A steered wheel module takes its power through one socket, which must stand still on the steering axis while a flat harness winds and unwinds round it. Design the piece that holds it.

- Datum: steering axis and the bearing ring's chassis face. Nothing may pass that face.
- The fixed outer ring has a 247 mm bore. Its face has four pockets, 20 mm wide and 3.5 mm deep, with M3 threads at radius 137 mm, at 0°, 90°, 180° and 270°.
- Inside it turns the inner ring, with a 176 mm bore. Its bolt heads come within 7 mm of the chassis face.
- M10 chassis screws enter the same face on a 285 mm circle, the nearest 11.25° from each pocket, and must stay free.
- The socket is 50 mm across with a 35 mm mouth. It sits 3.5 mm in from the face and has four M3 threads on 44 mm, at 45° to the pockets.
- The harness starts 5.5 mm in and swings out to radius 87.5 mm; it must not hang out.
- Load: plugging by hand. Volume: 200 yearly.

The depth decides the form: 3.5 mm of pocket, with the socket seated at its floor. A flat 3 mm sheet of DC01 fits and stays 0.5 mm below the chassis face. Laser cutting gives the whole outline, with no bends.

The middle is a disc of 88 mm radius. That just covers the harness at its widest, so the disc is also the floor that keeps it in, 2 mm clear of it. Four arms, 19 mm wide, run from the disc into the 20 mm pockets, and pass the inner ring's turning bolt heads with 3.5 mm to spare. A full disc out to the screws would cover the chassis threads; the arms leave them open.

A 35 mm hole matches the socket's mouth. All eight M3 holes are countersunk from the chassis side, because any raised head would pass the chassis face.

The model, in build123d:

```python
"""Socket bracket. Holds the socket still on the steering axis, and floors the harness's room. The chassis screws stay open between its arms.
z = 0 is its chassis side, 0.5 mm in from the bearing ring's chassis face, and z points into the module."""

import math
from build123d import *

CLEARANCE = {3: 3.4, 5: 5.5, 6: 6.6, 8: 9, 10: 11}
SUNK_HEAD = 2.24  # ISO 10642 head, in diameters
INNER_BORE = 176
BRACKET_T = 3
ARM_W = 19
ARM_SCREW_R = 137
ARM_ANGLES = (0, 90, 180, 270)
SOCKET_MOUTH = 35
SOCKET_PCD = 44


def polar(radius, angles):
    return [(radius * math.cos(math.radians(a)), radius * math.sin(math.radians(a))) for a in angles]


def around(diameter, count):
    """An even bolt circle whose holes straddle the x axis."""
    return polar(diameter / 2, [(k + 0.5) * 360 / count for k in range(count)])


def from_below(points, z=0):
    return Locations(*[Location((x, y, z), (180, 0, 0)) for x, y in points])


ARM_SCREWS_AT, SOCKET_SCREWS_AT = polar(ARM_SCREW_R, ARM_ANGLES), around(SOCKET_PCD, 4)


def countersunk(size, below=0):
    CounterSinkHole(CLEARANCE[size] / 2, size * SUNK_HEAD / 2 + below, counter_sink_angle=90)


def socket_bracket_outline():
    with BuildSketch() as outline:
        Circle(INNER_BORE / 2)
        with PolarLocations(0, len(ARM_ANGLES) // 2, angular_range=180):
            SlotCenterToCenter(2 * ARM_SCREW_R, ARM_W)
        Circle(SOCKET_MOUTH / 2, mode=Mode.SUBTRACT)
    return outline.sketch


with BuildPart() as bracket:
    extrude(socket_bracket_outline(), amount=BRACKET_T)
    with from_below(ARM_SCREWS_AT + SOCKET_SCREWS_AT):
        countersunk(3)

result = bracket.part
```
